This is the rear half of the case of a three-pole breaker, 250 A and 660 V. It carries all the working parts and insulates them. Heights are from its lower end, depths from the panel.

- Panel: four M4 screws at 36 × 138 mm, the lower pair 18.5 mm up.
- Poles at 0 and ±36 mm. At both ends, a 20 × 4 mm copper bar has its back at depth 21 mm, with an M8 nut behind it 12.5 mm from the case's end.
- Crossbar: 16 mm journals at depth 24 mm, height 74 mm, fitted from the front.
- Trip bar: 7 mm thick, at depth 55 mm, height 44 mm, fitted from the front.
- M4 screws from behind also hold each copper bar, 22.8 mm from the case's end, and each pole's release, at height 52 mm and 3.6 mm right of the pole's middle as seen from the front.
- Mechanism in the middle pole: 39.2 mm wide, 40.8 mm over the rivet heads near its front; feet at depth 17 mm, screwed from behind at ±13 mm, heights 89 and 103 mm.
- Front cover joins at depth 55 mm.
- Live screws stay 5.5 mm or more from the panel.
- Arcs above the crossbar; heaters at 125 °C.
- Face within 125 × 195 mm.
- 30,000 a year.

The base must insulate, stand arcs and stay stiff beside parts at 125 °C, so it is moulded in BMC, which does not melt. At 30,000 a year the tool should open in a straight line. Every cell and shaft slot therefore opens to the front, with at least 0.5° of draft, while the screw wells open to the back.

The middle cell is 40.2 mm wide at its mouth to take the mechanism; the outer ones are 29.4 mm. That leaves 2.5 mm partitions over most of the mouth, thickening toward the floor. A recess 5.5 mm deep for the mechanism's rivet heads thins them to 1.8 mm at heights 78.5 to 105 mm. The crossbar runs in 16.2 mm slots through these partitions.

Hexagonal pockets stop the M8 nuts turning. Pedestals rise from the floor under the mechanism's feet. The live screws sit in deep wells: a 4 mm head on a 0.5 mm washer ends at least 8 mm from the panel. A recess 0.6 mm deep across the back takes an insulating sheet over the wells.

The part in CadQuery (millimetres):

```python
"""Base.

x runs across, y from the breaker's front face to the panel at y = 82, z up from the lower end.
A depth from the panel is therefore 82 - y. Points given as vectors are (y, z).
"""

from math import cos, radians, tan
import cadquery as cq

WIDTH, HEIGHT, DEPTH, SEAM = 112, 175, 82, 27
END_WIDTH = 106
END_TAPER = 25
DRAFT = 0.5
PITCH = 36
POLES, SIDES = (-PITCH, 0, PITCH), (-1, 1)
ENDS = (cq.Location(), cq.Location((0, 0, HEIGHT), (0, 1, 0), 180))  # load end, line end
BAYS = [cq.Location((x, 0, 0)) * end for end in ENDS for x in POLES]
PARTITIONS = [end * cq.Location((s * PITCH / 2, 0, 0)) for end in ENDS for s in SIDES]
MOUNT_Z = 18.5  # four M4 panel screws at 36 x 138
BAY, TERMINAL_BAY, SCREEN_W, SCREEN_Z, SCREEN_Y, SCREEN_END = 27, 26.2, 28.6, 3, 49.5, 80.5
CELLS = ((-37.3, 29.4), (0, 40.2), (37.3, 29.4))  # middle and width of each pole's cell
CELL_END = 26.5
BAFFLE_Z = 26.3
FLOOR = 78.5
ARC_WALL = 111.8
CHAMBER_Z = (114.2, 146.8)
SCREW_SEAT = 69.5
PAD_SCREW_SEAT = 69
SHEET_Y = 81.4
COVER_SCREW_Z = 10
COVER_NUT_Y = 61
LIP_X = 53
STRAP_W = 20
STRAP_T = 4
PAD = 57
BOLT_Z = 12.5
PAD_BACK = PAD + STRAP_T
PAD_SCREW_Z = 22.8
HEATER_T = 2.5
HEATER_END = 64.5
HEATER_BACK = PAD + HEATER_T
BRACKET_Z = 52
BRACKET_SCREW_X = 3.6
COLLAR = 1.5
BLADE_T = 5
BRAID_W = 14
JOURNAL_D = 16
PIVOT = cq.Vector(29, 83)
CRADLE = cq.Vector(26, 100.5)
BAR = cq.Vector(58, 74)
TRIP = cq.Vector(27, 44)
SHEET = 2
FOOT_X, FOOT_Y, FOOT_Z = 13, 65, (89, 103)
POST_Y = HEATER_BACK + SHEET + COLLAR


def drafted(face, y0, y1, x=0, z=0, angle=DRAFT):
    """A moulded prism that narrows from y0 to y1."""
    plane = cq.Plane((x, y0, z), (1, 0, 0), (0, y1 - y0, 0))
    return cq.Workplane(plane).placeSketch(face).extrude(abs(y1 - y0), taper=angle)


def pocket(x, width, z0, z1, y0, y1, radius=1):
    face = cq.Sketch().rect(width, z1 - z0).vertices().fillet(radius)
    return drafted(face, y0, y1, x, (z0 + z1) / 2)


def bore(x, z, size, y0, y1, hexagon=False):
    face = cq.Workplane(cq.Plane((x, y0, z), (1, 0, 0), (0, y1 - y0, 0)))
    # a hexagon's size is across its flats, with corners on the x axis
    face = face.polygon(6, size / cos(radians(30))) if hexagon else face.circle(size / 2)
    return face.extrude(abs(y1 - y0), taper=DRAFT)


def case_blank(y, angle):
    half = HEIGHT / 2
    right = [(END_WIDTH / 2, -half), (WIDTH / 2, END_TAPER - half),
             (WIDTH / 2, half - END_TAPER), (END_WIDTH / 2, half)]
    left = [(-x, z) for x, z in reversed(right)]
    plan = (
        cq.Sketch()
        .polygon([*right, *left, right[0]])
        .vertices("<Y or >Y").fillet(1.2)
        .reset()
        .vertices("<X or >X").fillet(30)
        .reset()
    )
    return drafted(plan, SEAM, y, z=half, angle=angle)


def saddle(at, diameter, width):
    """A bearing slot through the partitions, open to the front."""
    r, flare = diameter / 2, (at.x + diameter / 2 - 20) * tan(radians(0.6))
    corners = [(20, at.y - r - flare), (at.x + r, at.y - r), (at.x + r, at.y + r), (20, at.y + r + flare)]
    slot = cq.Sketch().polygon([*corners, corners[0]]).vertices(">X").fillet(r).reset()
    return cq.Workplane("YZ").placeSketch(slot).extrude(width / 2, both=True)


def screw_well(x, z, seat, top):
    return bore(x, z, 7.6, DEPTH, seat).union(bore(x, z, 4.5, seat, top))


def placed(tool, places):
    """Copies of a tool at several places."""
    return cq.Workplane().newObject([tool.val().moved(place) for place in places])


base = case_blank(DEPTH, DRAFT)
for x, width in CELLS:
    base = (
        base
        .cut(pocket(x, width, CELL_END + 1.2, 40, SEAM, PAD + 1))
        .cut(pocket(x, width, 30.5, ARC_WALL, SEAM, FLOOR))
    )
for x in POLES:  # arc chamber, slot for the arm, trough for the braid, groove for the baffle, post for the releases
    base = (
        base
        .cut(pocket(x, BAY, *CHAMBER_Z, SEAM, FLOOR, 0.6))
        .cut(pocket(x, 2 * BLADE_T + 2.8, ARC_WALL - 3, CHAMBER_Z[0] + 3, SEAM, 70.5))
        .cut(pocket(x, BRAID_W + 0.8, HEATER_END + 4, 104, FLOOR - 1, FLOOR + 0.7))
        .cut(pocket(x, BAY + 2, HEIGHT - BAFFLE_Z - 1.1, HEIGHT - BAFFLE_Z + 1.1, SEAM, PAD + 1, 0.5))
        .union(bore(x + BRACKET_SCREW_X, BRACKET_Z, 10.6, FLOOR, POST_Y))
        .cut(screw_well(x + BRACKET_SCREW_X, BRACKET_Z, SCREW_SEAT, PAD_BACK))
    )
for s in SIDES:  # grooves for both covers, stop post for the trip bar, pedestal for the frame
    base = (
        base
        .cut(pocket(s * (LIP_X - 1.5), 5.2, 33, 145, SEAM, SEAM + 2.2, 0.5))
        .cut(pocket(s * PITCH / 2, 3.4, ARC_WALL + 2, CHAMBER_Z[1] + 1, SEAM, SEAM + 4.2, 0.5))
        .union(pocket(s * 17.5, 7, CELL_END - 0.5, TRIP.y - 4.5, FLOOR + 1, TRIP.x + 8.5))
        .union(pocket(s * 14.5, 13.8, FOOT_Z[0] - 6, ARC_WALL + 1, FLOOR + 1, FOOT_Y))
    )
    for z in FOOT_Z:
        base = base.cut(screw_well(s * FOOT_X, z, SCREW_SEAT, FOOT_Y))
# room for the frames' rivet heads
base = base.cut(pocket(0, 41.6, PIVOT.y - 4.5, CRADLE.y + 4.5, SEAM, PIVOT.x + 3.5))
base = (
    base
    .cut(placed(pocket(0, BAY, -3, 4.5, SEAM, 70, 0.7), BAYS))
    .cut(placed(pocket(0, SCREEN_W + 1, SCREEN_Z - 1.1, SCREEN_Z + 1.1, SEAM, SCREEN_Y, 0.6), BAYS))
    .cut(placed(pocket(0, 3.6, -3, 4, SEAM, 68), PARTITIONS))  # groove for a phase barrier
)
# the partitions end in wider feet
for x, width in ((-PITCH - 0.5, 23), (0, 22), (PITCH + 0.5, 23)):
    base = base.cut(placed(pocket(x, width, -3, 3.9, 69, DEPTH + 1, 0.5), ENDS))
# groove for the rear screen, strap seat, nut trap and screw well
base = (
    base
    .cut(placed(pocket(0, TERMINAL_BAY, SCREEN_Z - 0.7, SCREEN_Z + 0.7, 69, SCREEN_END, 0.3), BAYS))
    .cut(placed(pocket(0, TERMINAL_BAY, 2, 33, SEAM, PAD + 1), BAYS))
    .cut(placed(pocket(0, STRAP_W + 0.4, 2, 33, PAD, PAD_BACK), BAYS))
    .cut(placed(pocket(0, 22, 6.5, PAD_SCREW_Z + 1.5, DEPTH, 73, 2), BAYS))
    .cut(placed(bore(0, BOLT_Z, 13.4, PAD_BACK, PAD_BACK + 6.9, hexagon=True), BAYS))
    .cut(placed(bore(0, BOLT_Z, 9, 73, PAD_BACK), BAYS))
    .cut(placed(screw_well(0, PAD_SCREW_Z, PAD_SCREW_SEAT, PAD_BACK), BAYS))
)
# panel screws and cover screws pass right through
base = (
    base
    .cut(placed(bore(0, MOUNT_Z, 5.3, SEAM, COVER_NUT_Y), PARTITIONS))
    .cut(placed(bore(0, MOUNT_Z, 5.6, DEPTH, COVER_NUT_Y), PARTITIONS))
    .cut(placed(bore(0, COVER_SCREW_Z, 5.1, SEAM, COVER_NUT_Y), PARTITIONS))
    .cut(placed(bore(0, COVER_SCREW_Z, 7.6, DEPTH, COVER_NUT_Y, hexagon=True), PARTITIONS))
)
base = (
    base
    .cut(pocket(0, 98.6, 5.5, HEIGHT - 5.5, DEPTH, SHEET_Y, 2))
    .cut(saddle(BAR, JOURNAL_D + 0.2, 50))
    .cut(saddle(TRIP, 8, 50))
)

result = base
```
